- Leads the signal from a 50 ohm coaxial pin into a rectangular waveguide, from the closed end, for 8.2 to 12.4 GHz. VSWR below 2.
- Waveguide: brass, 22.86 × 10.16 mm inside.
- Datum: the closed end's metal face and the lower broad wall.
- Pin: 1.27 mm in diameter, on the guide's centre line, 5.08 mm above the wall. It reaches 3.75 mm past the closed end.
- The part must join pin and broad wall electrically, and not touch the closed end.
- The wave has to leave in the guide's basic mode, with its field between the broad walls.
- Signal power only, no mechanical load. 6 a year.

The pin's field is small and round, the guide's is tall and flat. A ridge that starts high at the pin and slopes down to the broad wall changes one into the other gradually over the whole band. A bare pin from the closed end would hardly drive the basic mode at all, since it lies along the guide and that mode's electric field stands across.

The ridge is 5 mm wide and 8.25 mm high at the pin, which leaves 1.91 mm to the upper wall. It falls over 30 mm to a toe of 0.5 mm. At mid-band the guide wavelength is about 38 mm, so the slope is some 0.8 of it, long enough to reflect little. I estimate a VSWR of 1.5; it has to be measured.

A 1.3 mm hole, 3 mm deep and 5.08 mm up, takes the pin with room for solder. With the pin at the bottom of the hole, the ridge stands 0.75 mm off the closed end.

C360 brass mills cleanly at this size, and solders to the pin and to the brass guide.

The part in FreeCAD (millimetres):

```python
"""Launcher ridge."""

import FreeCAD as App
import Part
from FreeCAD import Vector

RIGHT = Vector(1, 0, 0)
DRILL_POINT = 0.3  # height of a drill's point over its diameter

WAVEGUIDE_H = 12.7
WAVEGUIDE_WALL = 1.27
RIDGE_W = 5
RIDGE_TOP = 1
RIDGE_H = 8.25
RIDGE_L = 31
RIDGE_TOE = 0.5
PIN_IN = 3
PIN_UP_RIDGE = WAVEGUIDE_H / 2 - WAVEGUIDE_WALL
RIDGE_HOLE = 1.3


def blind_hole(d, spot, depth, way):
    drill = Part.makeCylinder(d / 2, depth, spot, way)
    point = Part.makeCone(d / 2, 0, DRILL_POINT * d, spot + way * depth, way)
    return drill.fuse(point)


def ridge_outline():
    """x runs along the waveguide from the ridge's end face, 0.75 past the closed end, and y = 0 lies on the lower broad wall."""
    points = [(0, 0), (RIDGE_L, 0), (RIDGE_L, RIDGE_TOE), (RIDGE_TOP, RIDGE_H), (0, RIDGE_H), (0, 0)]
    return Part.Face(Part.makePolygon([Vector(x, y, 0) for x, y in points]))


ridge = ridge_outline().extrude(Vector(0, 0, RIDGE_W))
result = ridge.cut(blind_hole(RIDGE_HOLE, Vector(0, PIN_UP_RIDGE, RIDGE_W / 2), PIN_IN, RIGHT))
Part.show(result)
```
